Design the roof of a meter socket that hangs outdoors without a gasket. The datum is the back's outer face and the box's bottom edge.

The back and two sides are 330 mm wide outside and 124 mm deep. From 108 mm forward each side steps in 3.4 mm, so that the cover's flanges can lap it. Their top edges are 327.8 mm up at the back and fall 1 degree to the front. The removable cover is 329 mm wide, with its outer face 125.5 mm forward and its top edge 320.9 mm up. The roof must hide at least 5 mm of that edge. The cover also has to swing out 15 degrees about its inner top edge, 124 mm forward, and then drop free. The house wall is 4 mm behind the back.

Rain must find no opening in the top or round the corners, and should run off forwards. We'll build 100,000 a year.

Folded corners would leave openings exactly where rain lands, so I draw the roof as a shallow pan from 1.52 mm galvanised steel and powder coat it. The outer radius is 4.56 mm, three thicknesses, to suit drawing.

The skirt is 14.5 mm deep. Its rear corners are closed for the first 5.4 mm and its front corners for the first 10 mm. Below that they are slit 0.8 mm wide, so the blank needs no full-depth drawn corner. The slits lie outside the box's walls. With only 5.4 mm closed, the front pair would start 2.6 mm above the cover's top edge, and driven rain could blow in over it. The deeper closed corners start them 2 mm below that edge.

Inside, the pan is 330.5 mm wide. Four dimples 0.25 mm high take up the play on each side and make the weld points. The front skirt covers 6.5 mm of the cover's edge and stands about 2.9 mm ahead of it, which lets the cover swing 23 degrees in bare metal before it touches. A skirt 1 mm further back would allow 16 degrees, which isn't enough once painted: at 15 degrees only 0.17 mm would be left, and 0.06 mm of paint on the sides' front edges, both faces of the cover and the skirt's inner face takes 0.24 mm. Where the skirt stands now, 1.1 mm is left at 15 degrees in bare metal and 0.9 mm after painting.

The rear skirt reaches about 2.4 mm behind the back. That leaves only 1.6 mm to the house wall, which I accept for the overlap.

The model, in OpenSCAD:

```openscad
// Top cap, drawn level: x = 0 is the back's outer face and z = 0 the cap's flat top.
// In place it tips 1 degree down to the front about x = 62.75, where its top is 330 mm above the box's bottom edge.

$fn = 96;

WIDTH = 330;
DEPTH = 125.5;
T = 1.52;  // 16 gauge; the pan's inner radius is twice this
EDGE_BREAK = 0.2;  // the panels' cut edges are brushed by hand before painting
WELD_D = 5;  // weld dimples span the play in the laps
WELD_H = 0.25;
WELD_XS = [9, 98];
CAP_WELD = 7.5;
SKIRT = 14.5;  // the cap's corners are drawn closed, and slit only below the radius, or at the front below CAP_CLOSED
CAP_R = 3 * T;
CAP_SLIT = 0.8;
CAP_CLOSED = 10;  // starts the front slits below the cover's top edge, so that rain can't blow in over it
CAP_BACK = -2.2;
CAP_FRONT = DEPTH + 4.7;  // lets the painted cover swing out 15 degrees
CAP_Y = WIDTH / 2 + WELD_H + T;
SIDES = [-1, 1];
eps = 0.01;

// Spans a convex body between copies of the children on the four corner axes.
module span_corners() {
    hull()
        for (x = [CAP_BACK + CAP_R, CAP_FRONT - CAP_R], s = SIDES)
            translate([x, s * (CAP_Y - CAP_R), 0])
                children();
}

// A corner post with a domed top, from z = bottom up.
module post(r, bottom) {
    step = 360 / $fn;
    translate([0, 0, bottom])
        cylinder(r = r, h = -CAP_R - bottom);
    translate([0, 0, -CAP_R])
        for (a = [step : step : 90])
            cylinder(r1 = r, r2 = r * cos(a), h = r * sin(a));
}

// The drawn pan, with its cut edge broken inside and out.
module pan() {
    inner_r = CAP_R - T;
    difference() {
        span_corners() {
            post(CAP_R, EDGE_BREAK - SKIRT);
            translate([0, 0, -SKIRT])
                cylinder(r1 = CAP_R - EDGE_BREAK, r2 = CAP_R, h = EDGE_BREAK);
        }
        span_corners()
            post(inner_r, -SKIRT - eps);
        span_corners()
            translate([0, 0, -SKIRT - eps])
                cylinder(r1 = inner_r + EDGE_BREAK + eps, r2 = inner_r, h = EDGE_BREAK + eps);
    }
}

// Flat-topped weld dimples with 45 degree walls, rising inwards from a skin of the end walls.
module dimples(y) {
    for (x = WELD_XS, s = SIDES)
        translate([x, s * y, -CAP_WELD])
            rotate([90 * s, 0, 0])
                translate([0, 0, -eps])
                    cylinder(r1 = WELD_D / 2 + WELD_H + eps, r2 = WELD_D / 2, h = WELD_H + eps);
}

module slits() {
    // each slit's place and the closed depth above it
    for (slit = [[CAP_BACK + T + CAP_SLIT / 2, CAP_R + CAP_SLIT], [CAP_FRONT - T - CAP_SLIT / 2, CAP_CLOSED]])
        hull()
            for (s = SIDES)
                translate([slit[0], 0, -SKIRT + s * (SKIRT - slit[1] - CAP_SLIT / 2)])
                    rotate([90, 0, 0])
                        cylinder(d = CAP_SLIT, h = 2 * WIDTH, center = true);
}

difference() {
    union() {
        pan();
        dimples(CAP_Y - T);
    }
    dimples(CAP_Y);
    slits();
}
```
